- Carries a model robot's upper arm in its column, and is one half of the friction brake that holds the pose.
- Datum: the lining's rubbing face, z into the column.
- Arm, behind z = 0: seat Ø56.4 x 3, then a Ø20 pilot bore; four M2.5 inserts on a Ø26.8 circle.
- Lining: Ø56/51, fixed to the column, z = 0 to 1.5.
- Bearings: 20 x 27 x 4 from z = 1.5; 8 x 16 x 5 from z = 24.
- Brake washer, turning with the axle: slot 6 x 8.3, z = 30.5 to 32.5. Disc springs, bore 8.2, reach z = 35.8; then a nut, M5 x 0.5, 8 long, with a Ø8.3 x 2.7 recess.
- Encoder: a soft sleeve of bore 1.3 reaches down to z = 44.5.
- Four Ø1.5 leads in a Ø5 soft tube pass from arm to column, inside the large bearing.
- Loads: 8.3 N m of bending, 150 N of clamping. Ten a year.

Bending decides the steel. The bearings' centres are 23 mm apart, so each carries 8.3 / 0.023 = 361 N. Where the Ø8 shaft leaves the large hub, 20.5 mm from the small bearing, that gives 7.4 N m and 149 MPa. The step is sharp, so I want a wide margin: tempered 420 yields at 600 MPa and is turned as it comes.

The flange is Ø56 x 3, as wide as the lining that rubs on it. Four countersunk holes keep the screw heads flush with that face.

The hub is Ø20 but only 6 long. A straight Ø4.9 hole, 6.6 from the axis, fits between the shaft and the bearing's bore and takes the leads in their tube.

Two flats, 6 across, drive the washer. They are milled on a plain length, so the thread carries no torque from it. The end is M5 x 0.5, then a Ø1.5 stub for the encoder's sleeve.

The model, in CadQuery:

```python
"""Shoulder axle."""

import cadquery as cq

GAP = 0.5  # between painted faces that move
SLIP = 0.03  # off a shaft's diameter in its bearings
LEAD_IN = 0.3
CLEAR = {2: 2.4, 2.5: 2.9, 3: 3.4, 4: 4.5}  # clearance holes, by thread
SINK = {2: (4.48, 1.24), 2.5: (5.6, 1.55), 4: (8.96, 2.48)}  # ISO 10642 heads: diameter, height
COLUMN_JOINT = 20
POCKET_FLOOR = -14
ENCODER_SHAFT = 1.5
STUB_L = 3.5
AXLE_WAY_AT = 6.6
AXLE_WAY_D = 4.9
HINGE_BEARING = (8, 16, 5)
HUB_BEARING = (20, 27, 4)
WELL = 5.5
THREAD_AT = 3.1
AXLE_END = 9.5
NUT_THREAD, THREAD_RELIEF = (5, 0.5), (4.3, 1.3)
HINGE_KEY = 6
KEY_FROM = 0.5 - WELL
KEY_PLAY = 0.03
LINING_T = 1.5
LARGE_DISC = (56, 51, LINING_T)
AXLE_FLANGE_T, AXLE_PILOT, AXLE_HUB_L, AXLE_BOLT_CIRCLE = 3, (20, 3), 6, 26.8  # pilot: diameter, length
COUNTERSINK_D = 6.6  # the tool's room beside the hub
A2_HUB = COLUMN_JOINT - POCKET_FLOOR


def stub_end(radius, z):
    """An axle's end with the stub that carries the coupling sleeve."""
    r = ENCODER_SHAFT / 2
    return [(radius, z - 0.5), (radius - 0.5, z), (r, z), (r, z + STUB_L - 0.2), (r - 0.2, z + STUB_L)]


def brake_end(seat_z):
    """The plain part that guides the springs, the nut's thread and the stub."""
    r, thread_r, shoulder = (HINGE_BEARING[0] - SLIP) / 2, NUT_THREAD[0] / 2, seat_z + THREAD_AT
    root, width = THREAD_RELIEF
    groove = [(root / 2, shoulder), (root / 2, shoulder + width), (thread_r, shoulder + width)]
    return [(r, shoulder - LEAD_IN), (r - LEAD_IN, shoulder), *groove, *stub_end(thread_r, seat_z + AXLE_END)]


def hinge_axle_profile(lining, hub):
    r, pilot, flange, back = (HUB_BEARING[0] - SLIP) / 2, (AXLE_PILOT[0] - 0.05) / 2, lining[0] / 2, -AXLE_FLANGE_T
    end, land = brake_end(hub + GAP), LINING_T - GAP  # the land keeps the hub's bearing in its seat
    return [(pilot - 0.5, back - AXLE_PILOT[1]), (pilot, back - AXLE_PILOT[1] + 0.5), (pilot, back), (flange - LEAD_IN, back), (flange, back + LEAD_IN),
            (flange, 0), (r + 0.5, 0), (r + 0.5, land), (r, land), (r, AXLE_HUB_L - LEAD_IN), (r - LEAD_IN, AXLE_HUB_L), (end[0][0], AXLE_HUB_L), *end]


lining = LARGE_DISC
hub = A2_HUB

seat_z = hub + GAP
profile = hinge_axle_profile(lining, hub)
axle = (
    cq.Workplane("XZ")
    .polyline([(0, profile[0][1]), *profile, (0, profile[-1][1])])
    .close()
    .revolve(360, (0, 0, 0), (0, 1, 0))
)

axle_way = (
    cq.Workplane("XY", origin=(AXLE_WAY_AT, 0, -AXLE_FLANGE_T - AXLE_PILOT[1]))
    .circle(AXLE_WAY_D / 2)
    .extrude(AXLE_FLANGE_T + AXLE_PILOT[1] + AXLE_HUB_L)
)
two_flats = (
    cq.Workplane("XY", origin=(0, 0, seat_z + KEY_FROM))
    .circle(HINGE_BEARING[0])
    .rect(HINGE_KEY - KEY_PLAY, 2 * HINGE_KEY)
    .extrude(THREAD_AT - KEY_FROM)
)
tool_room = (
    cq.Workplane("XY")
    .polarArray(AXLE_BOLT_CIRCLE / 2, 45, 360, 4)
    .circle(COUNTERSINK_D / 2)
    .extrude(LINING_T)
)

axle = (
    axle.cut(axle_way)
    .cut(two_flats)
    .copyWorkplane(cq.Workplane("XY"))
    .polarArray(AXLE_BOLT_CIRCLE / 2, 45, 360, 4)
    .cskHole(CLEAR[2.5], SINK[2.5][0], 90)
    .cut(tool_room)
)

result = axle
```
